First bone of a robot finger, between knuckle and tip joint. Make 2,000 a year.

Datum: the knuckle axis; y to the finger's back, z to the tip. All pins lie across the finger and are fixed in this part.

| Pin, ground for a press fit in H7 | Diameter x length | (y, z) | Static load |
|---|---|---|---|
| Knuckle | 3.02 x 14 mm | (0, 0) | 780 N |
| Drive | 2.02 x 12 mm | (-10, 2) | 390 N |
| Tip | 2.02 x 14 mm | (-6, 23.4) | 400 N |

- Between its sides: a knuckle bracket 9.2 mm wide over its bushes, a drive link 8.2 mm wide, and a tip hinge 10.3 mm wide.
- A 2 mm link runs down the middle from (0, 5.45) to (-11.8, 25.6). Its 5.2 mm wide lug on the bracket sweeps 7.5 mm round the knuckle, through the finger's back.
- The knuckle turns 73° toward the palm, the tip about 65°.
- A rubber grip pad is bonded on the front.
- Neighbouring fingers stand 20.4 mm away, centre to centre.
- Visible, touched by hands and goods.

The pins decide the material. The drive pin seats about 1.1 mm deep in each cheek, so 390 N gives 390 / (2 x 2 x 1.1) = 89 MPa. Moulded plastic would creep there; 6061 aluminium holds the press fit. I mill the part from solid and paint only its outside. The pin holes and the hollow are masked, because paint would spoil the press fits and the tip hinge has only 0.05 mm to spare on each side.

It is a box 15 mm wide, hollowed from both ends: 9.4 mm between the sides at the knuckle and 10.4 mm at the tip, each just wider than what turns there. Front and back walls are 1.2 mm.

The front wall spans only z = 3 to 15.8. Below it the drive link comes in, and above it the tip folds. The back wall closes the finger from z = 3.6 to 25.2, except for a slot 5.6 mm wide in which the bracket's lug swings.

The front half is stepped in to 12.6 mm, so that a 1.2 mm pad brings it back to 15 mm. All three pin holes have 0.3 mm lead-ins for pressing.

CAD program (CadQuery, mm):

```python
"""Proximal segment."""

import math
import cadquery as cq

PIN, KNUCKLE_PIN = 2, 3  # H7 holes for the hardened pins
LEAD_IN = 0.3
TIP_JOINT = (-6, 23.4)
DRIVE_CRANK = (-10, 2)
ANCHOR_HALF = 2.6
FINGER_HALF, FINGER_BACK, FINGER_FRONT, FINGER_WAIST, CHEEK_HALF = 7.5, 2.6, -14.4, -8.8, 6.3
FINGER_WALL, FINGER_R, BORE_HALF, GAP_HALF, GAP_TOP = 1.2, 3, 5.2, 4.7, 10
CHEEK_END, CHEEK_R = (-10.8, -6.2), 1.6
FRONT_WALL, BACK_WALL = (3, 15.8), (3.6, 25.2)  # from, to


def belt(plane, *wheels):
    """The outline of a belt that runs anticlockwise round wheels (u, v, radius); a negative radius is a hollow, 0 a corner."""
    spans = []
    for (u0, v0, r0), (u1, v1, r1) in zip(wheels, wheels[1:] + wheels[:1]):
        a = math.atan2(v1 - v0, u1 - u0) - math.asin((r1 - r0) / math.hypot(u1 - u0, v1 - v0))
        out = cq.Vector(math.sin(a), -math.cos(a))
        spans.append((cq.Vector(u0, v0) + out * r0, cq.Vector(u1, v1) + out * r1))
    path = cq.Workplane(plane).moveTo(spans[0][0].x, spans[0][0].y)
    for (_, end), (after, _) in zip(spans, spans[1:] + spans[:1]):
        path = path.lineTo(end.x, end.y)
        if (after - end).Length > 1e-6:
            path = path.tangentArcPoint(after, relative=False)
    return path.close()


def prism(plane, half, v0, v1, start, end):
    """An oblong from v0 to v1, laid on the plane and drawn along the plane's normal from start to end."""
    return (
        cq.Workplane(plane)
        .workplane(offset=start)
        .center(0, (v0 + v1) / 2)
        .rect(2 * half, v1 - v0)
        .extrude(end - start)
    )


def cross_hole(at, d, half):
    """A reamed hole along x through a width of twice half, with a lead-in at both ends."""
    r, lead = d / 2, d / 2 + LEAD_IN
    return (
        cq.Workplane("XY", origin=(0, *at))
        .polyline([
            (-half - 2, 0), (-half - 2, lead), (-half, lead), (LEAD_IN - half, r),
            (half - LEAD_IN, r), (half, lead), (half + 2, lead), (half + 2, 0),
        ])
        .close()
        .revolve(360, (0, 0, 0), (1, 0, 0))
    )


FRONT = "XZ"  # a front view (x, z); its normal points out of the palm

top, inner_front, inner_back = TIP_JOINT[1] + 4, FINGER_FRONT + FINGER_WALL, FINGER_BACK - FINGER_WALL

back = prism("XY", FINGER_HALF, FINGER_WAIST, FINGER_BACK, -10, top).edges("|Z and >Y").fillet(FINGER_R)
front = prism("XY", CHEEK_HALF, FINGER_FRONT, FINGER_WAIST + 1, -10, top).edges("|Z and <Y").fillet(FINGER_R)
side = belt(
    "YZ",
    (*CHEEK_END, CHEEK_R), (FINGER_WAIST + 1.9, -4.2, -2.1), (0, 0, 2.7), (4, 0, 0),
    (4, BACK_WALL[1], 0), (-2, BACK_WALL[1], 0), (*TIP_JOINT, 2.6),
    (FINGER_FRONT, FRONT_WALL[1], 0), (FINGER_FRONT - 1, FRONT_WALL[1], 0),
    (FINGER_FRONT - 1, 0.7, 0), (CHEEK_END[0] - CHEEK_R - 2.1, -1.4, -2.1),
).extrude(FINGER_HALF, both=True)

segment = (
    back.union(front)
    .intersect(side)
    .cut(prism("XY", GAP_HALF, inner_front, inner_back, -10, GAP_TOP).edges("|Z").fillet(2.1))
    .cut(prism("XY", BORE_HALF, inner_front, inner_back, GAP_TOP, top).edges("|Z").fillet(2.1))
    .cut(prism(FRONT, GAP_HALF, -12, FRONT_WALL[0], 6, 20))
    .cut(prism(FRONT, GAP_HALF, -12, BACK_WALL[0], -6, 6))
    .cut(prism(FRONT, ANCHOR_HALF + 0.2, 0, GAP_TOP, -6, 0))
    .cut(prism(FRONT, BORE_HALF, FRONT_WALL[1], top + 4, 8, 20))
    .cut(cross_hole((0, 0), KNUCKLE_PIN, FINGER_HALF))
    .cut(cross_hole(TIP_JOINT, PIN, FINGER_HALF))
    .cut(cross_hole(DRIVE_CRANK, PIN, CHEEK_HALF))
)

result = segment
```
